Please design the piece that joins a robot's upper arm to the drive that twists it. On one face sits a reducer: flange 107 mm, pilot 20 mm standing out 3 mm, eight M5 threads on a 96 mm circle. On the other face, on the same axis, sits its motor: 52 mm across, pilot 20 mm standing out 2 mm, four M4 threads on a 38 mm circle. The motor's 28 mm shaft has to enter the reducer's input, whose socket ends 21 mm behind the flange's face. Beside the motor, two arm plates end on that same face; they are 8 mm thick, 94 mm wide and 80 mm apart inside, centred on the axis. The drive twists with up to 140 N m, and a caught hand can bend the joint with 355 N m. Four a year, for outdoor use.

Both pilots are 20 mm, so one bore through a 10 mm plate centres motor and reducer on each other. The motor's shaft then reaches 18 mm into the reducer. The piece is milled from 6061 in two set-ups.

It caps the ends of the arm plates, so bending pulls along the screws. Four M5 stand 88 × 82 mm apart, and 355 N m gives 355 / 0.082 = 4.3 kN on a pair. Four 5 mm dowels, 53 mm from the axis, take the twist: 140 N m is 0.66 kN each. The reducer's flange covers their edges, so they can't work out.

All heads between the faces are sunk. The motor's M4 lie under the flange, and two of the reducer's M5 lie under the arm plates. The outline is a 112 mm square with 24 mm corners, which leaves the corner screws clear of the flange.

The part in FreeCAD (millimetres):

```python
"""Upper arm base."""

import math
import FreeCAD as App
import Part
from FreeCAD import Vector

CLEAR = {3: 3.4, 4: 4.5, 5: 5.5, 6: 6.6, 8: 9, 10: 11}
COUNTERBORE = {3: 6.5, 4: 8, 5: 10, 6: 11, 8: 14, 10: 17}
LEAD_IN = 0.5
PLATE = 8
DOWEL_SEAT = 4.98
PILOT = 20

# Bolt circles: diameter, thread, count
FLANGE_BOLTS = (96, 5, 8)
MOTOR_BOLTS = (38, 4, 4)

# Upper arm yoke
YOKE_W = 80
BASE = 10
CAP = (112, 24)
THREAD = 5
SPREAD = 41
DOWELS = 29

UP = Vector(0, 0, 1)
DOWN = Vector(0, 0, -1)


def grid(w, l, z):
    return [Vector(i * w / 2, k * l / 2, z) for i in (-1, 1) for k in (-1, 1)]


def ring(pcd, count, z):
    """A bolt circle that is symmetric about both axes."""
    angles = [math.radians(360 * k / count + 45 * (count == 4)) for k in range(count)]
    return [Vector(pcd / 2 * math.cos(a), pcd / 2 * math.sin(a), z) for a in angles]


def drill(shape, places, d, depth, direction=DOWN):
    return shape.cut([Part.makeCylinder(d / 2, depth, p, direction) for p in places])


def counterbore(shape, places, d, depth, direction=DOWN):
    shape = drill(shape, places, CLEAR[d], depth, direction)
    return drill(shape, places, COUNTERBORE[d], d + 0.5, direction)


def seat(shape, place, d, depth, direction=DOWN):
    """A bore that fits, with a lead-in."""
    shape = drill(shape, [place], d, depth, direction)
    return shape.cut(Part.makeCone(d / 2 + LEAD_IN, d / 2, LEAD_IN, place, direction))


def cap_holes(spread):
    return grid(YOKE_W + PLATE, 2 * spread, BASE)


half, radius = CAP[0] / 2, CAP[1]
base = Part.makeBox(2 * half, 2 * half, BASE, Vector(-half, -half, 0))
corners = [e for e in base.Edges if e.BoundBox.ZLength > BASE / 2]
base = base.makeFillet(radius, corners)

# The unit's flange seats on z = 0 and the motor on z = BASE; one bore centres both.
base = seat(base, Vector(0, 0, 0), PILOT, BASE, UP)
base = counterbore(base, ring(MOTOR_BOLTS[0], MOTOR_BOLTS[2], 0), MOTOR_BOLTS[1], BASE, UP)
base = counterbore(base, ring(FLANGE_BOLTS[0], FLANGE_BOLTS[2], BASE), FLANGE_BOLTS[1], BASE)

base = drill(base, cap_holes(SPREAD), CLEAR[THREAD], BASE)
base = drill(base, cap_holes(DOWELS), DOWEL_SEAT, BASE)

result = base.removeSplitter()
Part.show(result)
```
